Under the head of each main terminal screw in our contactor goes a part that presses the wires on the contact. Fitters insert one or two stranded wires of 1 to 6 mm2 (up to 3.12 mm thick), one on each side of the screw. A 6 mm2 wire must stand a pull of 80 N.

Measured from the screw's axis, the plastic lane's walls stand 4.87 mm to each side at the narrowest, and an insulating wall stands 5.4 mm inward. The screw has a 6.8 mm head, then a neck 3.0 mm thick and 1.2 mm long, then an M3.5 thread. The part has to rise with the screw when it is undone, and must not turn with it. No strand should escape past its edge.

Quantity: 2.4 million a year, for damp cabinets.

Strength and price point to plain steel: 1 mm DC01, ribbed and blanked in a progressive die, tumbled and zinc plated.

The plate is 9.5 mm wide in a lane of 9.74 mm. The lane's walls keep it from turning, and the 0.12 mm left on each side is too little for a strand to slip out. It is 8.8 mm long, which stays 1 mm clear of the insulating wall.

Four embossed ribs, 0.25 mm high, lie across the wires, two on each side of the screw. They press into the strands and add grip against the pull. They are shallow, so that they don't cut the strands.

After the plate is put on the screw, its hole is coined shut to 3.2 mm. That turns freely on the 3.0 mm neck, but can't pass the 3.5 mm thread, so the plate lifts with the screw.

The part in CadQuery (millimetres):

```python
"""Clamp plate. Fills its lane, so that no strand escapes; two embossed ribs bite across each wire."""

import cadquery as cq

PLAY = 0.2
CONTACT_W = 9.5
THREAD = (3.5, 0.6)
PLATE = (CONTACT_W, 8.8, 2.3)
PLATE_T = 1
GRIP_W, GRIP_H, GRIP_R, GRIP_Y, GRIP_MARGIN = 1.5, 0.25, 0.7, 2.2, 0.7  # ribs of the clamp plates
NECK = 0.5


def grips(size):
    """Where a clamp plate's four ribs lie."""
    return [(side * ((size[0] - size[2]) / 2 - GRIP_MARGIN), way * GRIP_Y) for side in (-1, 1) for way in (-1, 1)]


size = PLATE
thread = THREAD

rib = (
    cq.Workplane("XY")
    .placeSketch(cq.Sketch().rect(size[2], GRIP_W).vertices().fillet(GRIP_R))
    .extrude(GRIP_H, taper=45)
    .rotate((0, 0, 0), (1, 0, 0), 180)
)
ribs = cq.Workplane("XY").pushPoints(grips(size)).eachpoint(lambda loc: rib.val().moved(loc))

plate = (
    cq.Workplane("XY")
    .box(size[0], size[1], PLATE_T, centered=(True, True, False))
    .edges("|Z")
    .fillet(0.8)
    .faces(">Z")
    .workplane(origin=(0, 0, PLATE_T))
    .hole(thread[0] - NECK + PLAY)
    .union(ribs)
    .cut(ribs.translate((0, 0, PLATE_T)))
)

result = plate
```
